- Closes the access opening under the base of a floor-mounted robot and keeps dirt off the cable loop inside.
- The opening is round, 370 mm across, in a flat iron face that looks down, 10 mm above the floor.
- Six M6 threads surround it on a 394 mm circle, evenly spaced.
- The robot's feet leave a clear circle of 580 mm round the opening's centre.
- Cover and screw heads together must stay off the floor, which may be uneven by 3 mm.
- Load: its own weight, and a cable resting on it.
- It is taken off only with the robot lifted.
- Damp floors, dust, some oil. 200 a year.

Nothing heavier than a cable rests on this cover, so a plain disc of 2 mm S235 is enough, laser cut and painted against damp.

Height is the tight dimension. The sheet takes 2 mm and an M6 button head 3.3 mm, which leaves 4.7 mm of the 10 mm gap, more than the 3 mm the floor may rise. A folded rim or a taller head would use up that margin for no gain.

The diameter is 410 mm. This laps the opening by 20 mm all round and leaves 8 mm from each screw's centre to the edge. The six holes are 6.6 mm, so the disc drops onto its screws without fitting work. It lies well inside the clear circle between the feet.

There is no gasket: the cover keeps out dirt but is not a water seal.

The model, in CadQuery:

```python
"""Bottom cover."""

import cadquery as cq

THREADS = {6: (1, 6.6, 11)}
BOTTOM_SCREWS = (6, 197, 6, 30)  # thread, circle radius, count, start angle

m, r, count, start = BOTTOM_SCREWS
_, hole, _ = THREADS[m]

result = (
    cq.Workplane("XY")
    .circle(410 / 2)
    .extrude(2)
    .faces(">Z")
    .workplane(origin=(0, 0, 2))
    .polarArray(r, start, 360, count)
    .hole(hole)
)
```
